A centrifuge rotor is tied to its drive by one central screw, and the user turns that screw with this part. Heights are from the top face of the screw's 15 mm stem, on which the part sits.
- A 10 mm spigot stands 12 mm above that face, with a 0.5 mm fillet at its root.
- A 5 x 18 mm dowel crosses the spigot at 6 mm and carries the torque. It has a pulling thread and must draw out, so that the part comes off and a socket reaches the nut below.
- 5 N m by bare hand, both ways.
- A spring round the stem, 19 mm outside, pushes up on the part with up to 38 N (2.5 N/mm x 15 mm).
- The centrifuge's lid is 43 mm above the face. A cup comes within 3.5 mm below the face, and the flat top of a balancer, 32 to 50 mm from the axis, within 2 mm.
- Spins at 4,750 rpm; wiped with 70% ethanol.
- 2,000 a year.

At 5 N m, a bar 96 mm long lets fingers push 40 mm out on each side with 5 / 0.08 = 63 N, which a bare hand can do.

The loads are small, so 6061-T6 is strong enough. It is milled, which needs no die at 2,000 a year, and anodised against wear and wiping.

The bar is about 21 mm wide in the middle, so the 19 mm spring bears on it all round. It narrows to 10 mm at the ends, where there is little bending. The underside is flat, so the ends pass 2 mm over the balancer. The top edges are chamfered 1 mm for the hand.

A 10.1 mm socket, 12.5 mm deep, takes the spigot with 0.5 mm to spare at its end, so the part seats on the stem. A chamfer at its mouth clears the root fillet. The dowel's hole is 4.98 mm for a press fit and opens on one side only, where the dowel is pulled. On its shorter side the dowel has 2 mm of full bearing: 5,000 / 14 = 357 N, or 357 / (5 x 2) = 36 MPa, far below yield.

CAD program (OpenSCAD, mm):

```openscad
// T-handle.

$fn = 96;

HANDLE_L = 96;
HANDLE_W = 22;
HANDLE_END_W = 10;
HANDLE_H = 16.5;
HANDLE_EDGE = 1;
STEM_ROOT = 0.5;
SOCKET_D = 10.1;
SOCKET_L = 12;
DOWEL_Y = 7.5;
DOWEL_Z = 6;
DOWEL_HOLE = 4.98;

ARC_STEPS = 24;
eps = 0.01;

function unit(v) = v / norm(v);

// The arc that rounds corner p, between its neighbours a and b, clockwise.
function corner_arc(a, p, b, radius) =
    let (
        u = unit(a - p),
        inward = unit(u + unit(b - p)),
        half = acos(u * inward),
        centre = p + inward * radius / sin(half),
        middle = atan2(-inward[1], -inward[0])
    )
    [for (i = [0 : ARC_STEPS])
        let (t = middle + (90 - half) * (1 - 2 * i / ARC_STEPS))
        centre + radius * [cos(t), sin(t)]];

// The face inside a clockwise outline, with its corners rounded.
module outline(corners) {
    n = len(corners);
    xy = [for (c = corners) [c[0], c[1]]];
    polygon([for (i = [0 : n - 1])
        each corner_arc(xy[(i + n - 1) % n], xy[i], xy[(i + 1) % n], corners[i][2])]);
}

// x, y, corner radius
HANDLE_PLAN = [
    [0, -HANDLE_W / 2, 50],
    [-HANDLE_L / 2, -HANDLE_END_W / 2, 2],
    [-HANDLE_L / 2, HANDLE_END_W / 2, 2],
    [0, HANDLE_W / 2, 50],
    [HANDLE_L / 2, HANDLE_END_W / 2, 2],
    [HANDLE_L / 2, -HANDLE_END_W / 2, 2]
];

module handle_body() {
    hull() {
        linear_extrude(height = HANDLE_H - HANDLE_EDGE)
            outline(HANDLE_PLAN);
        linear_extrude(height = HANDLE_H)
            offset(delta = -HANDLE_EDGE)
                outline(HANDLE_PLAN);
    }
}

// Socket for the spigot, countersunk at its mouth.
module socket() {
    translate([0, 0, -eps]) {
        cylinder(d = SOCKET_D, h = SOCKET_L + 0.5 + eps);
        cylinder(r1 = SOCKET_D / 2 + STEM_ROOT + eps, r2 = SOCKET_D / 2, h = STEM_ROOT + eps);
    }
}

// Blind dowel hole, open at the -y side.
module dowel_hole() {
    translate([0, DOWEL_Y + 0.5, DOWEL_Z])
        rotate([90, 0, 0])
            cylinder(d = DOWEL_HOLE, h = HANDLE_W);
}

difference() {
    handle_body();
    socket();
    dowel_hole();
}
```
